Please design the tube in which the piston of a press actuator slides. All positions are from its front end.

It fills the 366 mm between two end blocks. Each block carries a 69.96 mm pilot, 5 long, and a 3 mm pin that stands out 4 mm, 37 below the axis. Tie rods outside clamp the tube with 15 kN and leave a circle of 85 mm free.

The piston is 69 mm across and carries a springy split guide ring for a 70 mm bore, which enters from an end. Four plastic keys on the diagonals, about 10.04 wide and reaching 37 mm radius, stop it turning against 2.65 N m. Air must get past the piston.

At rest, a grease nipple on the piston lies under the top at 305 mm. It must be reachable, and closed by a push-in plug for a 7 mm hole with a 9 mm head. Build rate is 800 a year, and total mass is tight.

A constant section with grooves suits an extrusion, and aluminium 6063-T6 keeps the tube to 1.1 kg; steel would be 3.1. One broach pass then sizes bore and grooves together, so keys, ring and pilots share one axis.

The outside is 80 mm, which gives a 5 mm wall and clears the tie rods. The grooves are 10.25 wide and reach 37.2 mm radius. That leaves the keys about 0.2 mm of play, and about 2.5 mm of wall at the groove corners. The clamp force puts less than 20 MPa on the end faces.

Each end has a 3.05 mm notch, 5 deep, for its pin, and a mouth opening to 71.6 mm over 1.4 mm. This slope of about 30° closes the split ring as it enters.

The grease hole is 7 mm, with a 9.5 mm flat spot on the outside to seat the plug's head.

CAD program (CadQuery, mm):

```python
"""Barrel. The tie rods clamp it between the blocks, and a notch in each end clocks it on their pins.
Its grooves keep the piston from turning and let the air past it. The piston's grease nipple is reached through the hole in its top.
Z = 0 is its front end, Z runs to the rear and Y is up."""

import cadquery as cq

LEAD_IN = 0.5  # chamfer at the ends of the grooves and notches
FRONT_L = 36
BARREL_D, BARREL_L = 80, 366
BARREL_BORE = 70
MOUTH_D, MOUTH_L = 71.6, 1.4  # 30 degree lead-in, which closes the split guide ring
KEYWAY_W, KEYWAY_R, KEY_COUNT, KEY_START = 10.25, 37.2, 4, 45
NOTCH_W, NOTCH_DEPTH, NOTCH_R = 3.05, 5, 37.2  # takes a pin; R is to the centre of its round end
X_GREASE = 341  # from the front block's outer face, which lies FRONT_L ahead of the tube
GREASE_PLUG_SUNK = 0.5
GREASE_HOLE_D = 7
GREASE_SPOT_D = 9.5


def turned(points):
    """A turned shape, from (diameter, z) points."""
    return cq.Workplane("XZ").polyline([(d / 2, z) for d, z in points]).close().revolve(360, (0, 0), (0, 1))


barrel = cq.Workplane("XY").circle(BARREL_D / 2).circle(BARREL_BORE / 2).extrude(BARREL_L)

keyway = cq.Workplane("XY").box(KEYWAY_R, KEYWAY_W, BARREL_L, centered=(False, True, False))
for i in range(KEY_COUNT):
    barrel = barrel.cut(keyway.rotate((0, 0, 0), (0, 0, 1), KEY_START + i * 360 / KEY_COUNT))

for end, inward, face in ((0, 1, "<Z"), (BARREL_L, -1, ">Z")):
    notch = (
        cq.Workplane("XY", origin=(0, -BARREL_BORE / 2, end))
        .slot2D(2 * (NOTCH_R - BARREL_BORE / 2) + NOTCH_W, NOTCH_W, 90)
        .extrude(inward * NOTCH_DEPTH)
    )
    barrel = barrel.cut(notch)
    rim = barrel.faces(face).val().innerWires()[0].Edges()
    barrel = barrel.newObject(rim).chamfer(LEAD_IN)
    barrel = barrel.cut(
        turned([(0, end), (MOUTH_D, end), (BARREL_BORE, end + inward * MOUTH_L), (0, end + inward * MOUTH_L)])
    )

port = cq.Workplane("ZX", origin=(0, BARREL_D / 2, X_GREASE - FRONT_L))
barrel = barrel.copyWorkplane(port).cboreHole(GREASE_HOLE_D, GREASE_SPOT_D, GREASE_PLUG_SUNK, BARREL_D / 2)

result = barrel
```
